Design the shaft that turns the valve stem in a quarter-turn drive. Heights are from the drive's foot face, upward.

- **Below:** stems with a 14 mm square, or a sleeve of that size, enter from the foot, up to 16.3 mm deep. They must fit in steps of 45° (ISO 5211 double square).
- **Bearings:** a bronze bush with a 24 mm bore from 7.5 to 19.5 mm, and one with a 12 mm bore from 49 to 54 mm, whose lower end is a flange 20 mm across. An O-ring of 1.5 mm cord lies in a 26.4 mm groove just under the lower bush.
- **Gear:** 14.6 mm thick, underside at 19.5 mm, with a 19 mm hexagon bore. It is slid on from above, rests on the lower bush and is held on the shaft by retaining compound.
- **Top:** an extension shaft with a 6 mm spigot, 10 mm long, is pressed in; its shoulder stands at 54.5 mm.

Torque is 40 Nm, 43 in a jam. Grease for life. 4,000 a year.

Every diameter steps down going up, so the gear slides on from the top and the shaft is turned from one bar. The lower journal is 23.96 mm. The broached double square takes 19.9 mm across its corners, which leaves 2 mm of wall there. Treated as a tube, that section sees 40,000 / 1,420 = 28 MPa in shear. A 14.5 mm pilot hole runs 2.5 mm past the socket, but that room can't take all of the broach's chips: with the drill's point it holds 560 mm³, and the broach cuts 66 mm² over 16 mm, or 1,060 mm³ of solid steel. The broach must therefore be drawn out and the chips cleared several times on the way in.

A hexagon carries the gear's torque without a key. It is 18.94 mm across flats, which leaves 0.06 mm for the retaining compound. That bond also carries the shaft: nothing else keeps it from sinking through the lower bush. Above it a 16 mm neck ends at 48.8 mm, and its shoulder meets the upper bush's flange with 0.2 mm of end play. The top journal is 11.96 mm, with a 6 mm hole, 12 mm deep, for the spigot.

I use 42CrMo4 and nitride it, which hardens the journals and the seal's track with little distortion; the journals are then ground. A 0.8 mm chamfer leads the lower end through the O-ring.

The model, in FreeCAD:

```python
"""Output shaft."""

import FreeCAD as App
import Part
from FreeCAD import Vector
from math import cos, radians, sin, tan

RUN = 0.04
BOND = 0.06
END_PLAY = 0.2
PLAY = 0.05
SECTOR = (1.25, 40, -0.3, 19.5, 34.1)
SECTOR_AF = 19
OUT_D = 24
OUT_Z = 0.5
OUT_NECK = 16
SOCKET = 14
SOCKET_Z = 16.5
PILOT_D = 14.5
PILOT_Z = 19
BUSHES = {"main": (OUT_D, 28, 12, 0, 0), "top": (12, 14, 5, 20, 1), "slow": (8, 10, 7.5, 15, 1),
          "small": (6, 8, 4, 12, 1), "cover": (8, 10, 8, 0, 0), "idler": (6, 8, 4, 0, 0)}  # bore, outside, length, flange and its thickness
PLATE_Z = 50
PLATE_T = 4
CAM_SPIGOT = (6, 10)
CAM_LIFT = 0.5
PLATE_TOP, SHOULDER_Z = PLATE_Z + PLATE_T, PLATE_Z - 1 - END_PLAY
CAM_Z = PLATE_TOP + CAM_LIFT


def polar(r, angle):
    return r * cos(radians(angle)), r * sin(radians(angle))


def slope(angle):
    return tan(radians(angle))


def corners(af):
    """The diameter that is turned for a hexagon."""
    return round(af * 1.14, 1)


def face(points):
    return Part.Face(Part.makePolygon(points + points[:1]))


def prism(points, z0, z1):
    """Extrudes an outline of (x, y) from z0 to z1."""
    return face([Vector(x, y, z0) for x, y in points]).extrude(Vector(0, 0, z1 - z0))


def spin(points):
    """Revolves an outline of (r, z) about the Z axis."""
    # drawn in the YZ plane, so that the seam falls on a flat of the hexagon and not on its corner
    return face([Vector(0, r, z) for r, z in points]).revolve(Vector(0, 0, 0), Vector(0, 0, 1), 360)


def steps(start, *lengths, edge=0.4, tip=0.4):
    """The outline (r, z) of a shaft from (diameter, end) pairs, chamfered by edge below and by tip above."""
    points = [p for (d, end), z in zip(lengths, [start, *(e for _, e in lengths)]) for p in ((d / 2, z), (d / 2, end))]
    (r0, z0), (r1, z1) = points[0], points[-1]
    return [(0, z0), (r0 - edge, z0), (r0, z0 + edge), *points[1:-1], (r1, z1 - tip), (r1 - tip, z1), (0, z1)]


def flats(shape, af, z0, z1, size=40):
    """Cuts a hexagon on a shaft."""
    hexagon = [polar(af / 2 / cos(radians(30)), 60 * k) for k in range(6)]
    waste = Part.makeCylinder(size, z1 - z0, Vector(0, 0, z0)).cut(prism(hexagon, z0, z1))
    return shape.cut(waste)


def blind(d, depth, z, way):
    """A hole from the face z, upward (way 1) or downward (-1), that ends in a drill's point."""
    return spin([(0, z), (d / 2, z), (d / 2, z + way * depth), (0, z + way * (depth + d / 2 * slope(20)))])


OUTPUT_SHAFT = steps(OUT_Z, (OUT_D - RUN, SECTOR[3]), (corners(SECTOR_AF), SECTOR[4]), (OUT_NECK, SHOULDER_Z), (BUSHES["top"][0] - RUN, CAM_Z), edge=0.8)
STAR = [polar((SOCKET + PLAY) / 2 / cos(radians(22.5 if k % 2 else 45)), 22.5 * k) for k in range(16)]

shaft = spin(OUTPUT_SHAFT)
shaft = flats(shaft, SECTOR_AF - BOND, *SECTOR[3:])
shaft = shaft.cut(prism(STAR, 0, SOCKET_Z))  # ISO 5211 double square 14
shaft = shaft.cut(blind(PILOT_D, PILOT_Z, 0, 1))
shaft = shaft.cut(blind(CAM_SPIGOT[0], CAM_SPIGOT[1] + 2, CAM_Z, -1))

result = shaft.removeSplitter()
Part.show(result)
```
